Design the housing for a spindle that carries a glass pane of 415 kg on a frame.

- The pane's weight, 4.1 kN, acts 153 mm ahead of the housing's front end, square to the axis.
- Two tapered roller bearings, 40 x 68 x 19, with a seal 50 x 68 x 8 in front of them. At the rear a lock nut, 58 mm across and 9 mm thick, sets them. The spindle will be made to suit.
- A 10 mm steel plate holds the housing, its front face 4 mm behind the housing's front end. It can be welded only from behind. A box with 92 mm of clear width is then welded to the plate, round the housing.
- A loose stop ring with an 80.6 mm bore turns on the part that stands out in front of the plate.
- A rubber cap for 80 mm tube closes the rear. 120 a year.

The overhanging pane loads the bearings more the closer they stand. In a housing 120 mm long their middles are 81 mm apart. Tapered rollers carry where their lines of force meet the axis, 15 mm from the back of the outer ring. With the shoulders between the bearings, these points lie 12 and 104 mm behind the front end, so 92 mm apart. The rear bearing then takes 4.07 × 165 / 92 = 7.3 kN and the front one 11.4 kN.

The ring and the cap both ask for 80 mm outside, so the housing is thick S355 tube, turned. The bore is 60 mm in the middle, and its two steps are the shoulders for the bearings' outer rings. At the seats 6 mm of wall remains.

The front seat is 27 mm deep for seal and bearing. The rear one is 31 mm deep, so the lock nut lies inside with 3 mm to spare under the cap.

A 5 mm fillet behind the plate ends at a radius of 45 mm, just inside the box. It is laid before the box goes on, as the 6 mm gap round the housing lets no torch in. The front end stays clean for the ring. Welding shrinks the tube, so both seats are bored afterwards and masked from the zinc.

The part in build123d (millimetres):

```python
"""Hub housing."""

import math
from build123d import *

TAPER = (40, 68, 19)  # tapered roller bearing 32008
HOUSING_D = 80
HOUSING_BORE = 60
SEAL_T = 8
SEAT_UNDERSIZE = 0.05
HUB_L = 120
HUB_REAR_SEAT = 31


def sin(angle):
    return math.sin(math.radians(angle))


def tan(angle):
    return math.tan(math.radians(angle))


def closed(runs):
    """A face from (start, middle, end) arcs or (point,) corners, with lines between them."""
    edges = []
    for run, following in zip(runs, runs[1:] + runs[:1]):
        if len(run) == 3:
            edges.append(Edge.make_three_point_arc(*run))
        if (run[-1] - following[0]).length > 1e-6:
            edges.append(Edge.make_line(run[-1], following[0]))
    face = Face(Wire(edges))
    return face if face.normal_at().Z > 0 else -face


def outline(*corners):
    """A polygon of (x, y) corners; a third number rounds that corner, or chamfers it if negative."""
    points, runs = [Vector(c[:2]) for c in corners], []
    for k, (corner, here) in enumerate(zip(corners, points)):
        back, ahead = (points[k - 1] - here).normalized(), (points[(k + 1) % len(points)] - here).normalized()
        size, half = corner[2] if len(corner) > 2 else 0, back.get_angle(ahead) / 2
        if size > 0:
            middle = here + (back + ahead).normalized() * (size / sin(half) - size)
            runs.append((here + back * size / tan(half), middle, here + ahead * size / tan(half)))
        else:
            runs += [(here - back * size,), (here - ahead * size,)] if size else [(here,)]
    return closed(runs)


def profile(*corners):
    """Half the section of a round piece: (radius, z) corners as for outline."""
    return Plane.XZ * outline(*corners)


length = HUB_L
far_seat = HUB_REAR_SEAT

seat, bore, near = (TAPER[1] - SEAT_UNDERSIZE) / 2, HOUSING_BORE / 2, SEAL_T + TAPER[2]
with BuildPart() as part:
    revolve(profile((HOUSING_D / 2, 0, -1), (HOUSING_D / 2, length, -1), (seat, length, -1), (seat, length - far_seat), (bore, length - far_seat),
                    (bore, near), (seat, near), (seat, 0, -1)))

result = part.part
```
